- Holds a 35 mm cable conduit off a robot's elbow, so that it bows clear of the arm as the joint swings.
- Datum: midpoint between two M6 threads, 34 mm apart along x, on a flat pad; z points off the pad.
- The conduit must run along z, with its axis at x = −19, y = 63.
- It is held by a bought clamp at z = 74. The clamp's M6 stud is 29 mm beside the conduit axis, and its foot lies 20.3 from that axis.
- Pad: 58 × 34 mm, centred on the datum; the part may overhang it in y.
- Load: weight and tug of about 0.6 m of free conduit, taken as 100 N at the clamp.
- The joint moves at up to 100°/s all day.
- 200 a year.

The clamp's foot has to stand square to the pad, so one right-angle bend does the job. I cut the blank from 3 mm S235 and bend it with a 4 mm inner radius.

The foot is 56 wide with two 6.6 mm holes. The tab's outer face comes 43 mm from the line of screws, which with the clamp's 20.3 puts the conduit at 63. The tab's straight part is 80 long. Its 6 mm hole for a pressed-in stud is 74 off the pad and 10 to the side, so the conduit lands at its place.

With 100 N at the clamp the foot of the tab is bent by 7.4 N m. A section of 56 × 3 has a modulus of 84 mm³, so the stress is 88 MPa. The weakest section runs through the two screw holes, where 42.8 × 3 mm is left, with a modulus of 64 mm³. The conduit's axis lies √(63² + 74²) = 97 mm from there, so a pull square to that lever bends the foot by 9.7 N m, and the stress is 151 MPa. S235 yields at 235. The pull comes and goes, and when it turns round the pad backs the foot, so the stress at the holes swings by 76 MPa about its mean, or some 114 with half as much again at their edges. Mild steel bears about 170 in reversed bending; about a mean of 76, with a tensile strength of 360, that leaves 170 × (1 − 76/360) = 134. So the bracket does without a rib, but with less to spare at the holes than in the tab.

CAD program (build123d, mm):

```python
"""Clip bracket. The origin lies on the foot's upper face, 8 mm from the line of screws toward the tab, and the tab points to -z: the brief's x, y and z are -x, y + 8 and 3 - z here."""

import math
from collections import namedtuple
from build123d import *

def rear(x, y=0, z=0):
    """A plane that looks backward; y and z are drawn on it."""
    return Plane((x, y, z), (0, 1, 0), (1, 0, 0))


def polar(r, angle, about=(0, 0)):
    return about[0] + r * math.cos(math.radians(angle)), about[1] + r * math.sin(math.radians(angle))


def spots(plane, points):
    return [Plane(plane.from_local_coords(p), plane.x_dir, plane.z_dir) for p in points]


def spun(plane, angle):
    return Plane(plane.location * Rot(0, 0, angle))


CUTTER_R = 10
Seat = namedtuple("Seat", "floor d inner height lead fine bored", defaults=[0, False, False])
Back = namedtuple("Back", "floor d inner height")
Groove = namedtuple("Groove", "floor d inner height")
Oval = namedtuple("Oval", "floor circles band height")
Flat = namedtuple("Flat", "floor w h height r", defaults=[CUTTER_R])
Spot = namedtuple("Spot", "floors d height")
Tick = namedtuple("Tick", "floor length")
Holes = namedtuple("Holes", "mouths d depth thread reamed pitch", defaults=[0, False, 0])
TAP_DRILL = {3: 2.5, 4: 3.3, 5: 4.2, 6: 5, 8: 6.8, 10: 8.5, 12: 10.2, 16: 14, 20: 17.5}
CLEAR = {3: 3.4, 4: 4.5, 5: 5.5, 6: 6.6, 8: 9, 10: 11, 12: 13.5, 16: 17.5}
TICK = 0.6  # depth of an engraved line


def reamed(mouths, d, depth):
    return Holes(mouths, d, depth, reamed=True)


PLATE_T = 3
CLIP_SCREWS = [(-17, -8), (17, -8)]
CLINCH_STUD = (6, 15)
BEND_R = 4
Bent = namedtuple("Bent", "width start bend angle tab")
CLIP_BRACKET = Bent(56, -22, 28, 90, 80)


def tab_face(bent):
    """The outer face of a bent plate's tab, from where the bend ends."""
    normal = Vector(0, *polar(1, 90 - bent.angle))
    return Plane(Vector(0, bent.bend, -BEND_R) + normal * (BEND_R + PLATE_T), (1, 0, 0), normal)


ELBOW_CLIP = spun(spots(tab_face(CLIP_BRACKET), [(-10, 67)])[0], 180)  # the stud's place on the tab, turned so that the clamp reaches to +x and the conduit runs along z


def band(circles, inset=0):
    """The face inside a band that runs anticlockwise round circles (x, y, r); a negative r is a hollow."""
    circles = [(Vector(x, y), r - inset) for x, y, r in circles]
    normals = []
    for (a, ra), (b, rb) in zip(circles, circles[1:] + circles[:1]):
        normals.append(math.atan2((b - a).Y, (b - a).X) - math.acos((ra - rb) / (b - a).length))
    on = lambda k, angle: circles[k][0] + Vector(math.cos(angle), math.sin(angle)) * circles[k][1]
    edges = []
    for k, (_, r) in enumerate(circles):
        start, end = normals[k - 1], normals[k]
        turn = (end - start) % math.tau if r > 0 else -((start - end) % math.tau)
        edges += [Edge.make_three_point_arc(on(k, start), on(k, start + turn / 2), on(k, end)), Edge.make_line(on(k, end), on((k + 1) % len(circles), end))]
    return Face(Wire(edges))


def turned(points):
    """A solid of revolution about z through (radius, z) points."""
    return Solid.revolve(Face(Wire.make_polygon([(r, 0, z) for r, z in points])), 360, Axis.Z)


def slab(plane, face, height, edge=0, taper=0, both=False):
    """A face drawn on a plane and raised (or sunk, by a negative height), with its far edges rounded, or those of both ends."""
    with BuildPart() as part:
        extrude(face, amount=abs(height), dir=(0, 0, 1), taper=taper)
        if edge:
            ends = part.faces().filter_by(Plane.XY).sort_by(Axis.Z)
            fillet([e for f in (ends if both else ends[-1:]) for e in f.edges()], edge)
    return plane.location * (part.part.solid() if height > 0 else part.part.solid().mirror(Plane.XY))


def rect(w, h, r=0, x=0, y=0):
    face = Face.make_rect(w, h, Plane((x, y, 0)))
    return face.fillet_2d(r, face.vertices()) if r else face


def polygon(points, r=0):
    face = Face(Wire.make_polygon(points))
    face = face if face.normal_at().Z > 0 else Face(Wire.make_polygon(points[::-1]))
    return face.fillet_2d(r, face.vertices()) if r else face


def drill_size(holes):
    return (holes.d - holes.pitch if holes.pitch else TAP_DRILL[holes.d]) if holes.thread else holes.d


def swept(f):
    """The room that one machining feature takes away."""
    if isinstance(f, Holes):
        r, major = drill_size(f) / 2, f.d / 2
        thread = [(major, -f.thread), (r, -f.thread)] if f.thread else []
        tool = turned([(0, 1), (major, 1), *thread, (r, -f.depth), (0, -f.depth - r / math.tan(math.radians(59)))])
        return [p.location * tool for p in f.mouths]
    if isinstance(f, Spot):
        return [Solid.make_cylinder(f.d / 2, f.height, p) for p in f.floors]
    if isinstance(f, Flat):
        return [f.floor.location * Solid.extrude(rect(f.w, f.h, f.r), (0, 0, f.height))]
    if isinstance(f, Oval):
        return [f.floor.location * Solid.extrude(Face(band(f.circles).outer_wire(), [band(f.circles, f.band).outer_wire()]), (0, 0, f.height))]
    if isinstance(f, Tick):
        return [f.floor.location * slab(rear(-f.length / 2), polygon([(0, -TICK), (2 * TICK, TICK), (-2 * TICK, TICK)]), f.length)]
    r, lead = f.d / 2, getattr(f, "lead", 0)
    mouth = [(r, f.height - lead), (r + lead, f.height), (r + lead, f.height + 0.5)] if lead else [(r, f.height)]
    return [f.floor.location * turned([(f.inner / 2, 0), (r, 0), *mouth, (f.inner / 2, mouth[-1][1])])]


def machine(features):
    """Takes the milled faces and seats, and then the holes, from the part that is being built."""
    for kinds in ((Flat, Oval, Back), (Seat,), (Spot, Tick, Groove), (Holes,)):
        if tools := [tool for f in features if isinstance(f, kinds) for tool in swept(f)]:
            add(tools, mode=Mode.SUBTRACT, clean=kinds == (Holes,))


def clinch_holes(mouths, d):
    return reamed(mouths, d, PLATE_T + 2)


def clip_holes(at):
    return [clinch_holes([at], CLINCH_STUD[0])]


bent = CLIP_BRACKET
screws = CLIP_SCREWS
clip = ELBOW_CLIP

with BuildPart() as part:
    with BuildSketch():
        add(rect(bent.width, bent.bend - bent.start, 0, 0, (bent.bend + bent.start) / 2))
        with Locations(screws):
            Circle(CLEAR[6] / 2, mode=Mode.SUBTRACT)
    extrude(amount=PLATE_T)
    revolve(part.faces().sort_by(Axis.Y)[-1], Axis((0, bent.bend, -BEND_R), (-1, 0, 0)), bent.angle)
    add(slab(tab_face(bent), rect(bent.width, bent.tab, 0, 0, bent.tab / 2), -PLATE_T))
    machine(clip_holes(clip))

result = part.part
```
